Design the final shaft of a small gear motor, with whatever gear it needs. A car wheel pushes onto one end, and the hobby pattern wants both ends alike.

Measure along the shaft from the gearbox's middle plane. Each end, from 10.5 to 18.5 mm, is 5.4 mm across with flats 3.7 mm apart. The driving pinion has 13 teeth of module 0.5 and shift +0.3. It spans 4.8 to 7.8 on an axis 11.25 mm away, and the ratio is 32:13. An idler runs loose on your shaft from -1.25 to 4.8. The case's outer wall starts at 8.0. Bores in the idler and case will be made to suit your shaft.

The wheel, 33 mm in radius, is centred at 26 mm. It carries 2.5 N, plus 2 N sideways at the floor in a turn. Stall torque is 80 N mm. Greased; 40,000 a year.

A steel shaft would need its gear fixed to it. One acetal moulding does both jobs, if the loads allow it.

The weakest section is at the start of the flats, where the bending is 2.5 x 15.5 + 2 x 33 = 105 N mm. Counting only the 3.9 x 3.7 mm rectangle inside the section, that is about 12 MPa. Stall torque adds about 8 MPa of shear on the circle between the flats. Acetal carries both.

The gear has 32 teeth over 5.15 to 7.75, inside the pinion's length. A 7.2 mm collar runs from 4.9 to 7.9, so the idler and the case wall each have 0.1 mm of play and rub on the collar, not on the teeth.

The shaft must leave the mould both ways from the gear, so it tapers by 0.6 degrees: from 5.44 mm at the inner shoulder to 5.76 mm under the collar. The flats close in slightly too, which helps a wheel on. Two pins, 1.8 mm at the ends, core the shaft right through and keep the walls even.

The part in build123d (millimetres):

```python
"""Output shaft."""

import math
from collections import namedtuple
from build123d import *

ON_BASE = (Align.CENTER, Align.CENTER, Align.MIN)
SIDES = (-1, 1)
draft = 1
least_draft = 0.6
case_half = 9.3
case_floor = 1.3
shaft_d, shaft_flats, shaft_half, flats_l, shaft_core = 5.4, 3.7, 18.5, 8, 1.8  # TT wheel shaft
module, pressure_angle, backlash = 0.5, 20, 0.1
Gear = namedtuple("Gear", "teeth shift addendum dedendum z0 z1 thinned", defaults=(0,))
idler_wheel = Gear(36, -0.45, 1.25, 1.2, -1.25, 0.65, backlash)
idler_pinion = Gear(18, 0, 1.1, 1.3, idler_wheel.z1, 4.8)
output_wheel = Gear(32, -0.3, 1.1, 1.25, 5.15, 7.75, backlash)
end_play = 0.1


def lean(height, angle=draft):
    """How far a drafted wall leans over that height."""
    return height * math.tan(math.radians(angle))


def polar(radius, angle):
    return radius * math.cos(angle), radius * math.sin(angle)


def involute(angle):
    return math.tan(angle) - angle


def half_tooth(gear, radius):
    """Half the angle that a tooth takes up at that radius."""
    alpha, pitch_r = math.radians(pressure_angle), module * gear.teeth / 2
    thickness = module * (math.pi / 2 + 2 * gear.shift * math.tan(alpha)) - gear.thinned
    return thickness / (2 * pitch_r) + involute(alpha) - involute(math.acos(min(1, pitch_r * math.cos(alpha) / radius)))


def gear_face(gear):
    """Involute spur teeth on the gear's lower face, the first one on +x."""
    pitch_r = module * gear.teeth / 2
    tip, root = pitch_r + module * (gear.shift + gear.addendum), pitch_r + module * (gear.shift - gear.dedendum)
    start = max(root, pitch_r * math.cos(math.radians(pressure_angle)))
    with BuildSketch() as tooth:
        with BuildLine():
            flank = lambda r, side: polar(r, side * half_tooth(gear, r))
            for side in SIDES:
                ThreePointArc(flank(start, side), flank((start + tip) / 2, side), flank(tip, side))
            Line(flank(tip, -1), flank(tip, 1))
            Polyline(flank(start, -1), flank(root - 0.2, -1), flank(root - 0.2, 1), flank(start, 1))
        make_face()
    with BuildSketch(Plane.XY.offset(gear.z0)) as face:
        Circle(root)
        with PolarLocations(0, gear.teeth):
            add(tooth.sketch)
    return face.sketch


def journal_r(z):
    """The output shaft's radius, which its draft widens from the inner shoulder up to the gear."""
    return shaft_d / 2 + 0.02 + lean(shaft_half - flats_l + z, least_draft)


def shaft_end(z, undersize, length):
    """The round end with its two flats, which close in from z upward."""
    with BuildPart() as end:
        with BuildSketch(Plane.XY.offset(z)):
            Rectangle(2 * shaft_d, shaft_flats - undersize)
        extrude(amount=length, taper=least_draft)
        with Locations((0, 0, z)):
            Cylinder((shaft_d - undersize) / 2, length, align=ON_BASE, mode=Mode.INTERSECT)
    return end.part


shoulder, collar_r = shaft_half - flats_l, 3.6
under, over, end = idler_pinion.z1 + end_play, case_half - case_floor - end_play, shaft_end(shoulder, 0, flats_l)
with BuildPart() as shaft:
    with BuildSketch(Plane.XZ):
        Polygon((0, -shoulder), (journal_r(-shoulder), -shoulder), (journal_r(under), under), (collar_r, under),
                (collar_r, over), (journal_r(-over), over), (journal_r(-shoulder), shoulder), (0, shoulder), align=None)
    revolve(axis=Axis.Z)
    extrude(gear_face(output_wheel), output_wheel.z1 - output_wheel.z0)
    with Locations(Rot(0, 0, 0), Rot(180, 0, 0)):
        add(end)
    ends = shaft.faces().sort_by(Axis.Z)
    chamfer(ends[0].edges() + ends[-1].edges(), 0.3)
    with Locations(Rot(0, 0, 0), Rot(180, 0, 0)):  # cored from both ends
        Cone(shaft_core / 2 - lean(shaft_half, least_draft), shaft_core / 2, shaft_half, align=ON_BASE, mode=Mode.SUBTRACT)

result = shaft.part
```
